Two identical supports hold a generator's power electronics above the case floor, one under each side. The unit weighs about 1.5 kg; design each support for half of it at a jolt of 10 g, 75 N in any direction.

Interfaces of one support:
- Two M6 bolts come up through the floor, 70 mm apart.
- Two M6 bolts come down through the unit's ears on the same two axes.
- Floor and ears are 57.0 mm apart on those axes. The floor rises outward at 0.6°.
- The case wall is 26 mm outside the axes.
- Once the unit is in place, no spanner reaches between floor and ears, so the support must hold the threads for all four bolts.

It stands in damp cooling air. Quantity: 100,000 a year.

At this quantity a progressive die pays, so the support is a channel of 2 mm DC01 steel: pierced, bent twice, parted and then zinc-plated against the damp.

The web stands 14 mm outside the bolts, and both 22 mm legs point inward under the unit. That leaves 12 mm to the case wall. The channel is 56.9 mm tall, a little less than the gap on the bolts' axes, because the floor is higher under its outer edge.

Each leg has two 8.7 mm holes, 70 mm apart, for M6 clinch nuts. The bolts then go in from below and above with no spanner between.

The length is 96 mm, 13 mm beyond each bolt. A sideways jolt of 75 N at the top bends the web at its foot: 75 × 57 = 4,275 N·mm on 96 × 2²/6 = 64 mm³ gives 67 MPa, about half the steel's yield. The inner bend radius equals the sheet's thickness, which this soft steel takes without cracking.

CAD program (FreeCAD, mm):

```python
"""Inverter bracket."""

import FreeCAD as App
import Part
from FreeCAD import Vector
from math import radians, tan

WALL = 3
FLOOR_Z = 19
FLOOR_DRAFT = 0.6
INVERTER_FEET = [(92, -162), (92, -92)]
TRAY_Z = (80, 99, 120)


def slope(angle):
    return tan(radians(angle))


CHANNEL = dict(length=96, leg=22, t=2, height=TRAY_Z[0] - FLOOR_Z - WALL - (INVERTER_FEET[0][0] + 11) * slope(FLOOR_DRAFT), hole_y=14, hole_x=35)

c = CHANNEL
t, h, leg = c["t"], c["height"], -c["leg"]


def rounded_box(width, height, z, radius):
    box = Part.makeBox(c["length"], width, height, Vector(-c["length"] / 2, leg, z))
    edges = [
        e for e in box.Edges
        if e.BoundBox.XLength > 1 and e.CenterOfMass.y > leg + width / 2
    ]
    return box.makeFillet(radius, edges)


inside = rounded_box(c["leg"] - t, h - 2 * t, t, t)

holes = [
    Part.makeCylinder(8.7 / 2, h, Vector(x, -c["hole_y"], 0))
    for x in (-c["hole_x"], c["hole_x"])
]

result = rounded_box(c["leg"], h, 0, 2 * t).cut(inside).cut(holes).removeSplitter()
Part.show(result)
```
